This part holds a plug-in welding neck and alone sets the tool point. Datum: rear face of the aluminium arm's foot, x forward; angles clockwise from the top, seen from behind.

- Arm: seat 40 H7 from x 0 to 14.5, then a 33.5 mm opening to x 16; 8 mm dowel from below at x 7.5, its end 17 mm from the axis; air arrives on top at x 7.5.
- Neck: shank 23 mm by 22 mm long, shoulder at x 49.5; its two keys slide into keyways 5 mm wide at 120° and 4 mm at 300°, 5 mm deep, out to radius 14.5, with 1.6 mm corner radii.
- Lock ring on a 33 mm barrel: two opposite pins enter 5.5 mm slots at 60°, turn to the top and lock 8.3 mm behind the mouth; groove floor at radius 13; 250 N spring.
- Insulator inside: 28.9 mm to x 5, then 27 mm to x 25.5, with a 1.5 mm O-ring at the rear. Air runs along it to the neck.
- Crash: 200 N across the axis, 300 mm in front of the mouth.
- 200 a year.

Necks are changed by hand amid spatter, and the bore must stay true, so I turn the sleeve from 303 stainless bar. Hub, mouth and bore are cut in one chucking, which keeps them in line.

The hub is 40.05 mm and is shrunk into the arm from behind until the lip stops it. A notch, open to the front, slides over the dowel. The hub starts 0.1 mm inside the foot's face, so the housing clamps on the arm and not on the sleeve.

The 29 mm room behind the bore centres the insulator and leaves a 1 mm ring for air, fed by a 4 mm hole. Here the wall is thinnest all round, 33 over 29 mm, and the crash gives 47 MPa.

Each bayonet track climbs a 2 mm ramp, passes a crest and drops 0.6 mm into the lock. A 15° flank lets the pin out again. The two unequal keyways let the neck in one way only.

CAD program (FreeCAD, mm):

```python
"""Coupling sleeve. z runs forward from the rear face of the arm's foot (the brief's x), and x points up."""

import math
import FreeCAD as App
import Part
from FreeCAD import Vector

LEAD = 0.5  # lead-in chamfers
FOOT_T = 16
FOOT_BORE_D = 40
FOOT_BORE_L = 14.5
AIR_X = 7.5
SLEEVE_AIR_D = 4
BAYONET_TURN, TRACK_FLOOR_R, ENTRY_FLOOR, TRACK_W = 60, 13, 12.8, 6.8
TRACK_ANGLE = 20  # from the lock; the track's walls stand parallel to this line
TRACK_START, TRACK_CREST, TRACK_LOCK = -9.3, 2, 5
TRACK_DETENT, TRACK_RELEASE = 0.6, 15  # the lock lies behind the crest, and a flank of this angle leads out of it
TRACK_CORNER_R, ENTRY_W, ENTRY_FLARE, ENTRY_HOOK_R = 1.7, 5.5, 1, 2.5
GLAND = 1.2
GLAND_W = 2.2
END_PLAY = 0.2
SLEEVE_R, SLEEVE_X, SLEEVE_LAND, SLEEVE_RAMP = 16.5, 49.5, 8.9, 2
SLEEVE_BORE, SLEEVE_BORE_X = 23, 27.5  # H7
SLEEVE_ROOM_D, SLEEVE_ROOM_X = 29, 26  # centres the insulator, and leads the air along its skirt
SLEEVE_PRESS = 0.05  # s6, shrunk into the foot with a retaining compound
SLEEVE_DOWEL_D = 8
NOTCH_R = 16.7
NOTCH_PLAY = 0.02
KEYWAYS, KEYWAY_R, KEYWAY_L, KEYWAY_CORNER_R = ((120, 5), (300, 4)), 14.5, 5, 1.6  # angle and width H7: a neck fits one way only
SLIP = 0.1
NOTCH_X = AIR_X - END_PLAY  # the lip stops the sleeve before its notch ends
ORIGIN, Z_AXIS = Vector(0, 0, 0), Vector(0, 0, 1)


def turned(profile):
    """A body of revolution about z from (diameter, z) points."""
    points = [Vector(d / 2, 0, z) for d, z in profile]
    return Part.Face(Part.makePolygon(points + points[:1])).revolve(ORIGIN, Z_AXIS, 360)


def rounded(prism, corners, radius):
    """Fillet the upright edges of a prism that stand at the (x, y) corners."""
    edges = [
        e for e in prism.Edges
        if any(math.hypot(e.CenterOfMass.x - x, e.CenterOfMass.y - y) < 1e-4 for x, y in corners)
    ]
    return prism.makeFillet(radius, edges)


def track_prism(land, ramp, height):
    """A bayonet track seen from outside: x runs toward the lock, y away from the mouth."""
    r, flank = TRACK_W / 2, math.radians(TRACK_RELEASE)
    centre = land - TRACK_DETENT + r
    foot = (TRACK_LOCK - r * math.sin(flank), centre - r * math.cos(flank))
    top = (foot[0] - (land - foot[1]) / math.tan(flank), land)
    corners = [(TRACK_START, centre + r), (TRACK_START, land - ramp)]
    points = [Vector(x, y, 0) for x, y in [(TRACK_LOCK, centre + r)] + corners + [(TRACK_CREST, land), top, foot]]
    arc = Part.Arc(points[-1], Vector(TRACK_LOCK + r, centre, 0), points[0]).toShape()
    outline = Part.Wire(Part.makePolygon(points).Edges + [arc])
    return rounded(Part.Face(outline).extrude(Vector(0, 0, height)), corners, TRACK_CORNER_R)


def entry_prism(land, ramp, height):
    """The flared slot that leads from the mouth to the track, round a hook onto its ramp."""
    back, half, wide = land - TRACK_DETENT + TRACK_W - 0.3, ENTRY_W / 2, ENTRY_W / 2 + ENTRY_FLARE
    hook, end = (half, land - ramp), half + 2 * ENTRY_HOOK_R
    corners = [(end, land + LEAD), (end, back), (-half, back)]
    outline = [(-wide, -ENTRY_W), (wide, -ENTRY_W), (wide, -ENTRY_FLARE), (half, 2 * ENTRY_FLARE), hook] + corners + [(-half, 2 * ENTRY_FLARE), (-wide, -ENTRY_FLARE)]
    points = [Vector(x, y, 0) for x, y in outline]
    prism = Part.Face(Part.makePolygon(points + points[:1])).extrude(Vector(0, 0, height))
    prism = rounded(prism, corners, TRACK_CORNER_R)
    return rounded(prism, [hook], ENTRY_HOOK_R)


def radial(angle, mouth, out):
    c, s = math.cos(math.radians(angle)), math.sin(math.radians(angle))
    turn = App.Rotation(Vector(s, -c, 0), Vector(0, 0, -1), Vector(c, s, 0), "ZXY")
    return App.Placement(Vector(out * c, out * s, mouth), turn)


def bayonet_track(mouth, land, ramp):
    side = radial(TRACK_ANGLE, mouth, 1)
    track = track_prism(land, ramp, 2 * TRACK_FLOOR_R).transformed(side.toMatrix())
    return track.cut(Part.makeCylinder(TRACK_FLOOR_R, mouth).rotated(ORIGIN, Z_AXIS, 180))


def bayonet_entry(mouth, land, ramp):
    side = radial(BAYONET_TURN, mouth, ENTRY_FLOOR)
    return entry_prism(land, ramp, TRACK_FLOOR_R).transformed(side.toMatrix())


def sleeve_profile():
    """z is the product's x."""
    d, hub, gland = 2 * SLEEVE_R, FOOT_BORE_D + SLEEVE_PRESS, SLEEVE_ROOM_D + 2 * GLAND
    outside = [(hub - 0.6, SLIP), (hub, SLIP + 0.3), (hub, FOOT_BORE_L - 1), (hub - 1, FOOT_BORE_L), (d, FOOT_BORE_L), (d, SLEEVE_X - LEAD), (d - 2 * LEAD, SLEEVE_X)]
    inside = [(SLEEVE_BORE + 2 * LEAD, SLEEVE_X), (SLEEVE_BORE, SLEEVE_X - 1), (SLEEVE_BORE, SLEEVE_BORE_X), (SLEEVE_ROOM_D, SLEEVE_ROOM_X), (SLEEVE_ROOM_D, GLAND_W), (gland, GLAND_W), (gland, SLIP + LEAD), (gland + 0.6, SLIP)]
    return outside, inside


def keyway(angle, width):
    slot = Part.makeBox(KEYWAY_R, width, KEYWAY_L, Vector(0, -width / 2, SLEEVE_X - KEYWAY_L))
    slot = rounded(slot, [(KEYWAY_R, -width / 2), (KEYWAY_R, width / 2)], KEYWAY_CORNER_R)
    return slot.rotated(ORIGIN, Z_AXIS, angle)


def dowel_notch():
    r, low, high = (SLEEVE_DOWEL_D + NOTCH_PLAY) / 2, NOTCH_X, NOTCH_X + FOOT_T
    a, b = Vector(-NOTCH_R, -r, low), Vector(-NOTCH_R, r, low)
    c, d = Vector(-NOTCH_R, r, high), Vector(-NOTCH_R, -r, high)
    outline = Part.Wire([
        Part.Arc(a, Vector(-NOTCH_R, 0, low - r), b).toShape(),
        Part.LineSegment(b, c).toShape(),
        Part.Arc(c, Vector(-NOTCH_R, 0, high + r), d).toShape(),
        Part.LineSegment(d, a).toShape(),
    ])
    return Part.Face(outline).extrude(Vector(-NOTCH_R, 0, 0))


outside, inside = sleeve_profile()
sleeve = turned(outside + inside)
track = bayonet_track(SLEEVE_X, SLEEVE_LAND, SLEEVE_RAMP)
entry = bayonet_entry(SLEEVE_X, SLEEVE_LAND, SLEEVE_RAMP)
for angle in (0, 180):
    sleeve = sleeve.cut(track.rotated(ORIGIN, Z_AXIS, angle))
    sleeve = sleeve.cut(entry.rotated(ORIGIN, Z_AXIS, angle))
# The neck's keyways, the notch that slides over the arm's dowel, and the air hole
for angle, width in KEYWAYS:
    sleeve = sleeve.cut(keyway(angle, width))
sleeve = sleeve.cut(dowel_notch())
sleeve = sleeve.cut(Part.makeCylinder(SLEEVE_AIR_D / 2, FOOT_BORE_D, Vector(0, 0, AIR_X), Vector(1, 0, 0)))

result = sleeve.removeSplitter()
Part.show(result)
```
